- Joins the two frame plates of a spraying drone along one side, and carries two clips that hold folded arms.
- Datum: the middle of the rail's outer face, at mid height.
- Plates: inner faces 30 mm above and below. Each has 4.5 mm holes 18 mm inboard, at 40 and 120 mm to either side along the rail.
- Clips: on the outer face, centred 92 mm to either side, each with M4 bolts 15 mm above and below the middle.
- Leads and a hose run lengthwise on the inboard side, within 20 mm of mid height.
- Room: 30 mm inboard, 300 mm long.
- Loads: 210 N of vertical shear in flight; 80 N down at each clip in transport, acting 104 mm outboard.
- Outdoors, wetted by farm sprays. 1,200 a year.

The rail is a shear web with screw faces top and bottom, and every feature except the holes runs its full length. That suits an extrusion: 6061-T6, sawn to 276 mm, drilled, tapped and then anodised, as farm sprays pit bare aluminium.

It is a channel 60 mm high and 23 deep, open inboard so that leads and hose can lie in it. Web and flanges are 2 mm. A shear of 210 N over 60 mm is 3.5 N/mm, or 3.5 x 276 / 4 = 242 N at each plate screw.

A 2 mm flange would hold fewer than three turns of an M4 thread. Each flange therefore ends in a land 10 mm wide and 6.5 thick, tapped right through. The lands stand 47 mm apart, which clears the 40 mm that the leads need.

A clip's load pulls its upper bolt with 80 x 104 / 30 = 277 N. Those bolts pass through plain 4.5 mm holes, as the web is too thin to thread.

CAD program (OpenSCAD, mm):

```openscad
// Side rail. The origin is the middle of its outer face; X points inboard, Y up and Z along the rail.

$fn = 96;

FRAME_H = 60;
RAIL_L = 276;
RAIL_SCREWS = [-120, -40, 40, 120];
CHANNEL_W = 23;
CHANNEL_WALL = 2;
LAND_AT = 18;
LAND_W = 10;
LAND_T = 6.5;
CLIP_Y = 92;
CLIP_SCREWS = [-15, 15];
THREAD = 4;     // M4
CLEAR = 4.5;    // clearance for M4
eps = 0.01;

function unit(v) = v / norm(v);
function xy(p) = [p[0], p[1]];

// Arc of radius r in the right-angled corner p; a and b point to its neighbours.
function corner(p, a, b, r) =
    [for (k = [0 : $fn / 4])
        let (t = 360 * k / $fn)
        p + r * (a * (1 - sin(t)) + b * (1 - cos(t)))];

// Outline through right-angled corners (x, y, radius).
module outline(points) {
    n = len(points);
    polygon([
        for (k = [0 : n - 1])
            let (
                p = xy(points[k]),
                a = unit(xy(points[(k + n - 1) % n]) - p),
                b = unit(xy(points[(k + 1) % n]) - p)
            )
            each corner(p, a, b, points[k][2])
    ]);
}

// Web on x = 0; each flange ends in a land for the plates' screws.
module channel_section() {
    h = FRAME_H / 2;
    half = [
        [0, h, 1],
        [CHANNEL_W, h, 0.5],
        [CHANNEL_W, h - LAND_T, 1],
        [CHANNEL_W - LAND_W, h - LAND_T, 1],
        [CHANNEL_W - LAND_W, h - CHANNEL_WALL, 1],
        [CHANNEL_WALL, h - CHANNEL_WALL, 2]
    ];
    outline([
        each half,
        for (k = [len(half) - 1 : -1 : 0]) [half[k][0], -half[k][1], half[k][2]]
    ]);
}

module drill(d, depth) {
    translate([0, 0, -eps])
        cylinder(d = d, h = depth + eps);
}

module land_holes(stations, d) {
    for (z = stations, end = [-1, 1])
        translate([LAND_AT, end * FRAME_H / 2, z])
            rotate([end * 90, 0, 0])
                drill(d, LAND_T + 2);
}

module clip_holes() {
    for (y = CLIP_SCREWS, end = [-1, 1])
        translate([0, y, end * CLIP_Y])
            rotate([0, 90, 0])
                drill(CLEAR, CHANNEL_WALL + 1);
}

module rail() {
    difference() {
        linear_extrude(height = RAIL_L, center = true)
            channel_section();
        land_holes(RAIL_SCREWS, THREAD);
        clip_holes();
    }
}

rail();
```
